- Ties the two side walls of a countertop toaster together at the bottom and keeps them parallel.
- The walls' inner faces are 274 mm apart. Each has three 4.2 mm holes, 130 mm apart and 11 mm above the underside of the cabinet's floor.
- Datum: the middle hole, midway between the walls. The rear panel is 179 mm behind it.
- A removable chute slopes down toward the front above this part. At 150 mm ahead of the datum its lowest edge is 35 mm above the floor's underside, and it is higher behind that.
- Nothing may hang below the floor.
- Worst load: a 30 N sideways push on the cabinet, 399 mm above the holes.
- Crumbs and damp cloths reach it. 1,500 are needed a year.

A flat sheet would hold the distance between the walls but let them lean. So the base is a shallow pan, 274 × 300 mm, with all four edges folded up by 18 mm. The side flanges lie against the walls and carry the 4.2 mm rivet holes. The front and rear flanges stiffen the span between them.

The push makes 30 × 0.399 = 12 N·m. If the base took all of it, half at each wall, each side would see a vertical load of 12 / 0.274 = 44 N, or 15 N a rivet. Keeping the wall from leaning pulls the rivets much harder, because the flange's top edge bears on the wall only 7 mm above the holes: 6 / 0.007 = 857 N, or 286 N a rivet. A 4 mm stainless blind rivet holds over 2,000 N. Along the 291 mm flange, 6 N·m makes 6,000 / (291 × 1.5² / 6) = 55 MPa, about a quarter of the yield strength of 304. Thin sheet is enough: 1.5 mm 304 stainless, which damp doesn't rust.

It is laser-cut and folded on the brake. Each flange stops 4.5 mm short of the corner, with a relief, so no corner needs welding. The 18 mm edges stay well under the chute.

CAD program (CadQuery, mm):

```python
"""Base. The origin is on the underside, 11 mm below the brief's datum; +y points to the rear panel."""

import cadquery as cq

PLATE = 1.5
FLANGE = 18
CHAMBER = 137
BASE_LENGTH = 300
RIVET_HOLE = 4.2

RIVET_IN = 11  # from the fold
BASE_RIVETS = [(y, RIVET_IN) for y in (-130, 0, 130)]


def channel(width, length, t, leg):
    """A plate on z = 0 with its two edges along y folded up; the inside radii are t."""
    inside = (
        cq.Workplane("XY", origin=(0, 0, t))
        .box(width - 2 * t, length, leg, centered=(True, True, False))
        .edges("|Y and <Z")
        .fillet(t)
    )
    return (
        cq.Workplane("XY")
        .box(width, length, leg, centered=(True, True, False))
        .edges("|Y and <Z")
        .fillet(2 * t)
        .cut(inside)
    )


def pan(width, length, t, leg):
    """A plate on z = 0 with its four edges folded up; a relief is cut at each corner."""
    root, relief = 2 * t + t / 2, 3 * t
    sides = channel(width, length - 2 * relief, t, leg)
    ends = channel(length, width - 2 * relief, t, leg).rotate((0, 0, 0), (0, 0, 1), 90)
    return (
        cq.Workplane("XY")
        .box(width - 2 * root, length - 2 * root, t, centered=(True, True, False))
        .union(sides)
        .union(ends)
    )


rivets = (
    cq.Workplane("YZ")
    .pushPoints(BASE_RIVETS)
    .circle(RIVET_HOLE / 2)
    .extrude(CHAMBER + PLATE, both=True)
)

result = pan(2 * CHAMBER, BASE_LENGTH, PLATE, FLANGE).cut(rivets)
```
